- Ring round a robot's tool flange: holds the last grease seal and clamps the last reducer to the wrist.
- Datum: the wrist body's front face, z 0, 172 mm across.
- Reducer: flange 159 mm across, z 0 to 14, with sixteen clear holes for M6 on a 145 mm circle; threads in the body behind. A collar 120 mm across rises to z 21.
- Seal: 105 x 125 x 12 mm, its front at z 33.
- Tool flange: 160 mm across, turns from z 35 outward.
- Screws: 10 kN each; they carry 1,420 N m of tilt and 1,029 N m of torque.
- A 6 mm gauge pin must find the tool flange's zero here, from the side, at z 21; the gauge's other pin enters the flange's rim in line with it, at z 45.
- Knocks from grippers, dust. Quantity 200 a year.

All the working faces are round and share one axis, so the ring is turned from 6061-T6 hollow bar, and the screw holes follow on the mill. Aluminium keeps weight down at the far end of the arm.

A skirt fits over the reducer's flange but stops 0.4 mm short of the wrist body. If it touched, the screws would clamp the ring and leave the reducer loose.

The M6 heads sit at z 25, in bores 8 mm deep, so they stay below the front face and off the turning flange. Under them 11 mm of metal is left. At 10 kN a head presses 10,000 / 44.3 = 226 MPa, close to what this alloy bears, so the tightening must be kept to that. The tilt pulls at the worst-placed screw with 4 × 1,420 / (16 × 0.145) = 2.4 kN. That is well under the 10 kN that clamp the joint, so it stays shut, and the head feels only a small part of the pull.

The seal's bore is 125 mm. Behind the seal the ring lies on the reducer's flange, and if that joint were bare, grease would creep out through it and the screw holes. So this face gets a thin coat of flange sealant just before the ring goes on. The coat runs unbroken round the 6.7 mm of face between the seal's bore and the screw holes, and so shuts off both ways. Outside, the ring tapers from 172 to 164 mm. The gauge hole enters between two screws.

The part in OpenSCAD (millimetres):

```openscad
// Nose ring. z runs outward from the wrist's centre: the wrist body's front face, the brief's z 0, lies at z 188 here.

$fn = 96;
ring_fn = 360;
eps = 0.01;

screw_clear = 6.6;  // M6
screw_head = 10;

nose_x = 188;
nose_end = 221;
twist_flange_r = 79.5;
twist_flange_t = 14;
nose_r = 86;
nose_end_r = 82;
screw_circle_r = 72.5;
screw_count = 16;

// The pin of a gauge drops into this hole when the axis stands at its zero.
zero_r = 84;
zero_z = nose_end - 12;
zero_d = 6;
zero_depth = 10;

ease = 0.5;
end_chamfer = 1;  // measured along each face
nose_seal_r = 62.5;  // lip seal 105 x 125 x 12
nose_screw_x = 213;
nose_skirt = nose_x + 0.4;  // clear of the wrist body, so that the screws clamp the reducer's flange
flange_face = nose_x + twist_flange_t;
seat_r = twist_flange_r + 0.05;  // the seat for the flange's spigot

module nose_ring() {
    run = nose_r - nose_end_r;
    rise = nose_end - nose_skirt;
    slant = norm([run, rise]);

    rotate_extrude($fn = ring_fn)
        polygon([
            [seat_r, nose_skirt + ease],
            [seat_r + ease, nose_skirt],
            [nose_r, nose_skirt],
            [nose_end_r + end_chamfer * run / slant, nose_end - end_chamfer * rise / slant],
            [nose_end_r - end_chamfer, nose_end],
            [nose_seal_r + ease, nose_end],
            [nose_seal_r, nose_end - ease],
            [nose_seal_r, flange_face],
            [seat_r, flange_face]
        ]);
}

module nose_screws() {
    for (k = [0 : screw_count - 1])
        rotate([0, 0, (k + 0.5) * 360 / screw_count])
            translate([screw_circle_r, 0, 0]) {
                translate([0, 0, flange_face - eps])
                    cylinder(d = screw_clear, h = nose_screw_x - flange_face + 2 * eps);
                // counterbore
                translate([0, 0, nose_screw_x])
                    cylinder(d = screw_head + 1, h = nose_end - nose_screw_x + eps);
            }
}

module nose_zero() {
    tip = 0.3 * zero_d;
    translate([-zero_r, 0, zero_z])
        rotate([0, -90, 0])
            rotate_extrude()
                polygon([
                    [0, eps],
                    [0, -zero_depth - tip],
                    [zero_d / 2, -zero_depth],
                    [zero_d / 2, eps]
                ]);
}

// The face that lies on the reducer's flange takes a flange sealant, all round inside the screw holes
difference() {
    nose_ring();
    nose_screws();
    nose_zero();
}
```
